After grinding, a wafer is rinsed and spun dry at 3000 rpm. This part holds the spindle's bearings and its motor. Heights are from the top of the machine's base.

- Base: 105 mm hole, round it four M8 threads on a 134 mm circle.
- Motor: hangs in that hole, flange at height 0, spigot 50 mm, four M5 screws on a 70 mm circle; 3.8 N·m at peak.
- Coupling: 40 mm diameter, from 12 to 56 mm. Its clamp screws, at 19 and 49 mm and 13 mm off the axis, must be reached from the side.
- Two bearings, 47 mm outside and 12 mm wide, start at 80 and 150 mm. A loose spacer between their outer rings, from 92 to 150 mm, carries the upper one.
- A vacuum gland sits on top at 162 mm, centred on an 80 mm diameter and held by three M5 screws on a 64 mm circle. It takes vacuum 32 mm from the axis.
- A splash cup with a 96 mm bore comes down to 140 mm; the vacuum hose must join below it.
- Wet surroundings; 30 a year.

Motor, coupling, bearings and gland share one axis, so a single piece turned from 6061 bar holds them all. It is anodised because water gets to it.

Both bearings sit in one straight 47 mm bore, open at the top and ending on a shoulder with a 41 mm hole. The two seats can be bored in one setting and so line up. From below, a 50 mm bore centres the motor's spigot and leaves 5 mm round the coupling. Two 5 mm holes let a key of up to 4 mm, enough for M5, through to the clamp screws. The motor shuts the bore below them: if they stayed open, water that runs in would stand up to 16.5 mm deep over the motor's flange and its shaft seal. So each hole is tapped M6 from outside and, once the coupling is clamped, closed with a stainless M6 × 6 set screw in thread sealant. The thread ends 11 mm in, which keeps the screw clear of the coupling. An M8 tap would scrape the foot's flange; M6 passes 1 mm above it.

The neck is 80 mm outside, to centre the gland, so its wall is 16.5 mm thick. That leaves room for the vacuum way, a 4.8 mm hole running down inside the wall with over 5 mm of metal on either side. It meets the hose's M5 port at 120 mm, 20 mm under the lowered cup. An O-ring in a groove seals its upper end.

The foot is a 156 × 15 mm flange, which covers the base's hole and takes the four M8 screws.

CAD program (build123d, mm):

```python
"""Spinner housing."""

import math
from build123d import *

ADD, CUT = Mode.ADD, Mode.SUBTRACT
X, Y, Z = Vector(1, 0, 0), Vector(0, 1, 0), Vector(0, 0, 1)
PITCH = {3: 0.5, 4: 0.7, 5: 0.8, 6: 1, 8: 1.25, 10: 1.5, 12: 1.75, 16: 2, 20: 2.5}
CLEAR = {3: 3.4, 4: 4.5, 5: 5.5, 6: 6.6, 8: 9, 10: 11, 12: 13.5, 16: 17.5, 20: 22}
HEAD = {3: 5.5, 4: 7, 5: 8.5, 6: 10, 8: 13, 10: 16, 12: 18, 16: 24, 20: 30}


class Bevel(float):
    """A chamfer, in the place of a corner's radius."""


LEAD_IN, EDGE = Bevel(1), Bevel(0.5)


def datum(origin, x_dir, z_dir):
    return Location(Plane(origin, x_dir=x_dir, z_dir=z_dir))


def spot(at, point=(0, 0, 0)):
    return (at * Pos(Vector(point))).position


def heading(at, way):
    return spot(at, way) - at.position


def polar(r, angle):
    return r * math.cos(math.radians(angle)), r * math.sin(math.radians(angle))


def on_circle(d, count, z, start=0):
    return [(*polar(d / 2, start + 360 * k / count), z) for k in range(count)]


def grid(xs, ys, zs):
    return [(x, y, z) for x in xs for y in ys for z in zs]


def pair(half, middle=0):
    return middle - half, middle + half


def disc(d, at=((0, 0),), bore=0):
    with BuildSketch() as sketch:
        with Locations(*at):
            Circle(d / 2)
            if bore:
                Circle(bore / 2, mode=CUT)
    return sketch.sketch


def outline(corners):
    """A polygon of corners (u, v), (u, v, radius) or (u, v, Bevel)."""
    with BuildSketch() as sketch:
        Polygon(*[c[:2] for c in corners], align=None)
        for c in corners:
            if len(c) > 2 and c[2]:
                (chamfer if isinstance(c[2], Bevel) else fillet)(sketch.vertices().sort_by_distance((c[0], c[1], 0))[0], c[2])
    return sketch.sketch


def along_z(sketch, z0, z1, mode=ADD):
    """Extrudes a sketch in (x, y)."""
    extrude(Plane.XY.offset(z0) * sketch, z1 - z0, dir=Z, mode=mode)


def turned(corners, mode=ADD):
    """Revolves a section of corners (r, z) about z."""
    revolve(Plane.XZ * outline(corners), Axis.Z, mode=mode)


def drill(spots, way, d, start, end, pointed=False):
    with Locations(*[Plane(Vector(p) + way * end, z_dir=way).location for p in spots]):
        Cylinder(d / 2, end - start, align=(Align.CENTER, Align.CENTER, Align.MAX), mode=CUT)
        if pointed:
            Cone(d / 2, 0, 0.3 * d, align=(Align.CENTER, Align.CENTER, Align.MIN), mode=CUT)


def thread(d, a, b, male=False, pitch=None):
    return {"male": male, "d": d, "pitch": pitch or PITCH[d], "from": [round(v, 3) for v in a], "to": [round(v, 3) for v in b]}


class Screws:
    """A pattern of cap screws: the heads bear at spots, the shanks point along way and pass through grip before their thread."""

    def __init__(self, d, length, grip, spots, way=-Z):
        self.d, self.length, self.grip, self.spots, self.way = d, length, grip, spots, way

    def moved(self, at):
        return Screws(self.d, self.length, self.grip, [spot(at, p) for p in self.spots], heading(at, self.way))

    def clear(self, sink=0):
        drill(self.spots, self.way, CLEAR[self.d], 0, self.grip)
        if sink:
            drill(self.spots, self.way, HEAD[self.d] + (1 if self.d < 8 else 2), -sink, 0)

    def tap(self, through=0):
        drill(self.spots, self.way, self.d, self.grip, self.grip + through if through else self.length + 3 * PITCH[self.d])

    def threads(self):
        return [thread(self.d, Vector(p) + self.way * self.grip, Vector(p) + self.way * (self.length + 2 * PITCH[self.d])) for p in self.spots]


def stock_length(least):
    return next(n for n in (6, 8, 10, 12, 16, 20, 25, 30, 35, 40, 45, 50, 55, 60, 65, 70, 80, 90, 100) if n >= least)


class ORing:
    """Squeezed by a quarter. A face seal's place lies on the face that has the groove, with z out of that face."""

    def __init__(self, name, bore, cord):
        self.name, self.bore, self.cord = name, bore, cord

    @property
    def deep(self):
        return 0.75 * self.cord

    def groove(self, at):
        middle, wide = self.bore + self.cord, 1.5 * self.cord
        extrude(at * (disc(middle + wide, bore=middle - wide) if self.bore > 10 else disc(middle + self.cord)), -self.deep, mode=CUT)

    def groove_round(self, bore, z):
        """On a piece that goes into that bore."""
        along_z(disc(bore + 2, bore=bore - 2 * self.deep), *pair(0.7 * self.cord, z), CUT)


SMALL_RING = ORing("O-ring 8x1.5", 8, 1.5)


class Fitting:
    """A push-in fitting: it seats on z = 0 with its thread below. An elbow's tube leaves along +y, so far from the axis as reach says."""

    def __init__(self, name, d, pitch, long, tube, bore, flats, body, high, reach=0):
        self.name, self.d, self.pitch, self.long, self.tube = name, d, pitch, long, tube
        self.bore, self.flats, self.body, self.high, self.reach = bore, flats, body, high, reach

    @property
    def mouth(self):
        return datum((0, self.reach, self.high), X, Y) if self.reach else Pos(0, 0, self.high)

    @property
    def deep(self):
        return self.long + 2 + math.ceil(1.5 * self.pitch)

    def port(self, at, spot_face=False):
        drill([at.position], heading(at, -Z), self.d, 0, self.deep)
        if spot_face:
            drill([at.position], heading(at, Z), math.ceil(1.2 * self.flats), 0, 5)

    def thread(self, at):
        return thread(self.d, at.position, spot(at, (0, 0, -self.long - 2)), pitch=self.pitch)


ELBOW_4 = Fitting("Elbow 4", 5, 0.8, 4, 4, 2.5, 8, 10.5, 12, 18.5)


class Servo:
    """The flange lies on z = 0 and the shaft points to +z."""

    def __init__(self, name, square, circle, screw, spigot, flange, shaft, reach, long):
        self.name, self.square, self.circle, self.screw, self.spigot = name, square, circle, screw, spigot
        self.flange, self.shaft, self.reach, self.long = flange, shaft, reach, long

    def screws(self):
        return Screws(self.screw, stock_length(self.flange + 1.5 * self.screw), self.flange, on_circle(self.circle, 4 if self.square > 40 else 2, -self.flange, 45), Z)

    @property
    def plug(self):
        """One cable carries power, brake and encoder."""
        return datum((0, 0.65 * self.square, 0.45 * self.square - self.long), X, Y)


SPIN_MOTOR = Servo("Spinner motor", 60, 70, 5, 50, 7.5, 14, 30, 100)


def clamp_screws(d, long):
    """Where the axes of a coupling's two clamp screws, which lie along x, cross the plane x = 0."""
    return grid([0], [round(d / 3)], (7, long - 7))


SPINNER_SCREWS = Screws(8, 30, 15, on_circle(134, 4, 15, 45))
SPIN_BEARINGS = (80, 150)
SPIN_NECK = 162
GLAND_SCREWS = Screws(5, 35, 28, on_circle(64, 3, SPIN_NECK + 28, 60))
SPIN_VACUUM_AT, GLAND_RING_AT = datum((39, 0, 120), Z, X), Pos(32, 0, SPIN_NECK)
SPIN_COUPLING, SPIN_COUPLING_AT = (40, 44), Pos(0, 0, 12)

low = SPIN_BEARINGS[0]
with BuildPart() as housing:
    turned([(25, 0, EDGE), (78, 0), (78, 15, LEAD_IN), (45, 15, 4), (45, 70), (40, 80), (40, SPIN_NECK), (23.5, SPIN_NECK, EDGE), (23.5, low), (20.5, low), (20.5, low - 12), (25, low - 12)])
    key_ways = [spot(SPIN_COUPLING_AT, p) for p in clamp_screws(*SPIN_COUPLING)]
    drill(key_ways, X, 5, 0, 50)  # for the key, in line with each of the coupling's screws
    drill(key_ways, X, 6, 32, 50)  # M6, for the set screws that shut them; it ends short of the bore, so that none reaches the coupling
    ELBOW_4.port(SPIN_VACUUM_AT, True)
    drill([GLAND_RING_AT.position], -Z, 4.8, 0, SPIN_NECK - SPIN_VACUUM_AT.position.Z)
    SMALL_RING.groove(GLAND_RING_AT)
    SPINNER_SCREWS.clear()
    SPIN_MOTOR.screws().tap()
    GLAND_SCREWS.tap()

result = housing.part
```
